A microswitch, 12.8 x 6.5 x 5.8, has to sit inside the front wall of an optical stage and come out with its wiring. The datum is the midpoint of its two 2 mm holes, 6.5 apart, on its underside; y runs inward. The wall's face is at y = -3. Its window spans x = ±6.75 and z = -2.6 to 7.8, with a step in the floor at y = 2.55 that rises to z = -1.4. Two M2 threads in the wall lie at x = -8.65, z = 3.1 and -2.4. The terminals, 5.08 apart, reach out to y = -5 and need cover and a place to tie two leads. Whatever stands out must take a 50 N push inward. Plan for 300 a year.

A 50 N push would bend a thin plate held at one side by two M2 screws. So the switch's shelf runs back to within 0.05 of the step in the window and leans on it. The contact is 10.5 wide and 0.9 high, which makes 5 MPa. A push higher up also tips the holder, which is still to be tested.

The shelf is 2.3 thick, which gives the switch's M2 screws a little over one diameter of thread. In front, a 0.8 mm plate lies on the wall and ends in an ear for the two holder screws.

A hood reaches out to y = -6.1 over two of the terminals; the third stays open beside it and gets a sleeve. A post carries the hood's far end, and the leads are tied round its foot.

It is milled from 6061-T6, from the back and from the front, with 1.6 mm radii in the hood's corners. Black anodising matches it to the wall.

CAD program (CadQuery, mm):

```python
"""Switch holder."""

import cadquery as cq

CLEARANCE = {2: 2.3, 2.5: 2.9, 4: 4.5}
HALF = 46
WINDOW_X = -10.25
SWITCH_AT = (WINDOW_X, -43, 18.4)
SWITCH_PITCH = 6.5
SWITCH_HOLES = [(-SWITCH_PITCH / 2, 0), (SWITCH_PITCH / 2, 0)]
SWITCH_SCREW = 2  # it fills the switch's holes
HOLDER_FACE = -HALF - SWITCH_AT[1]
HOLDER_T = 0.8
HOLDER_SCREWS = [(-8.65, 3.1), (-8.65, -2.4)]
EAR_X, EAR_Z = -10.85, (-4.6, 5.3)
HOOD_X, HOOD_Z, HOOD_FRONT = (-6.65, 4), (1.6, 7.1), -6.1
HOOD_WALL, HOLDER_R = 1, 1.6
POST_X, POST_BACK = 1.8, -2.1  # carries the hood's far end
SHELF_W, SHELF_T, SHELF_END = 10.5, 2.3, 2.5


def outline(corners):
    """A polygon through (x, y) or (x, y, corner radius)."""
    points = [corner[:2] for corner in corners]
    sketch = cq.Sketch().polygon(points + points[:1])
    for x, y, radius in (corner for corner in corners if len(corner) == 3):
        sketch = sketch.reset().vertices(cq.selectors.NearestToPointSelector((x, y, 0))).fillet(radius)
    return sketch.reset()


def holder_plate():
    """The holder's plate as seen from the front: the ear for two screws, the foot of the hood, and the bar that carries the shelf."""
    return outline([(EAR_X, EAR_Z[0], 1), (HOOD_X[0] - 1, EAR_Z[0], 1), (HOOD_X[0] + HOOD_WALL, -SHELF_T, HOLDER_R), (SHELF_W / 2, -SHELF_T), (SHELF_W / 2, 0),
                    (HOOD_X[1], 1.2), (HOOD_X[1], HOOD_Z[1]), (HOOD_X[0], HOOD_Z[1]), (HOOD_X[0], EAR_Z[1], HOLDER_R), (EAR_X, EAR_Z[1], 1)])


def holder_back():
    """What stands behind the plate: the edge of the shelf, and the post on it."""
    return outline([(-SHELF_W / 2, -SHELF_T), (SHELF_W / 2, -SHELF_T), (SHELF_W / 2, 0), (HOOD_X[1], 1.2), (HOOD_X[1], HOOD_Z[1]), (POST_X, HOOD_Z[1]),
                    (POST_X, 0, HOLDER_R), (-SHELF_W / 2, 0)])


def hood_room():
    left, top = HOOD_X[0] + HOOD_WALL, HOOD_Z[1] - HOLDER_T
    return outline([(x, z, HOLDER_R) for x, z in [(left, 0), (POST_X, 0), (POST_X, top), (left, top)]])


face = cq.Workplane("XZ", origin=(0, HOLDER_FACE, 0))

# the hood over the terminals
hood = (
    face.moveTo(HOOD_X[0], HOOD_Z[0])
    .rect(HOOD_X[1] - HOOD_X[0], HOOD_Z[1] - HOOD_Z[0], centered=False)
    .extrude(HOLDER_FACE - HOOD_FRONT)
)
shelf = cq.Workplane("XY", origin=(0, HOLDER_FACE, -SHELF_T)).box(
    SHELF_W, SHELF_END - HOLDER_FACE, SHELF_T, centered=(True, False, False)
)
switch_holes = cq.Workplane("XY").pushPoints(SWITCH_HOLES).circle(SWITCH_SCREW / 2).extrude(-SHELF_T)
screw_holes = face.pushPoints(HOLDER_SCREWS).circle(CLEARANCE[2] / 2).extrude(HOLDER_T)

result = (
    face.placeSketch(holder_plate())
    .extrude(HOLDER_T)
    .union(hood)
    .cut(face.placeSketch(hood_room()).extrude(HOLDER_FACE - HOOD_FRONT - HOLDER_T))
    .union(face.placeSketch(holder_back()).extrude(HOLDER_FACE - POST_BACK))
    .union(shelf)
    .cut(switch_holes)
    .cut(screw_holes)
)
```
